A knurled nut slides on the barrel of a small fibre adapter. Something must stop it from sliding off the rear end.

- Barrel: 8.0 mm across, threaded M8 x 0.75 from its rear end. The stop has to pass over that thread once, at assembly, and keep its shape.
- A groove may be cut in the barrel to suit, at most 0.25 mm deep, since a press fit lies beneath it.
- Nut: lip with an 8.04 mm bore, opening at 45° to 9.44 mm at its back, where it meets the stop. Behind the lip is an 11 mm recess.
- Load: users pull the adapter off its port by the nut, against 6 N of ferrule friction.
- No oil or rust near the polished fibre ends.
- 3,000 a year, from -10 to 60 °C.

An open ring of round wire does this with one bend and no press tool. It is coiled from stainless 301 spring wire, which needs no oil against rust.

The wire is 0.5 mm thick on an 8 mm mean diameter, so it sits half sunk in a 0.25 mm deep groove. It then stands at 8.5 mm, 0.23 mm a side beyond the nut's bore. The lip's 45° chamfer pushes it inwards as hard as it pushes it back, so a pull seats the ring instead of lifting it out.

Passing the thread opens the inside from 7.5 to 8 mm. Taken as an even bend, that is 193,000 x 0.25 x (1/4 - 1/4.25) = 710 MPa; the peak is higher, but the wire yields at about 1,500 MPa. A 30 degree gap lets the ring open over a cone.

CAD program (CadQuery, mm):

```python
"""Snap ring."""

import cadquery as cq

FC_THREAD = 8
WIRE = 0.5
RING_GAP = 30

result = (
    cq.Workplane("XZ")
    .moveTo(FC_THREAD / 2, 0)
    .circle(WIRE / 2)
    .revolve(360 - RING_GAP, (0, 0, 0), (0, 1, 0))
)
```
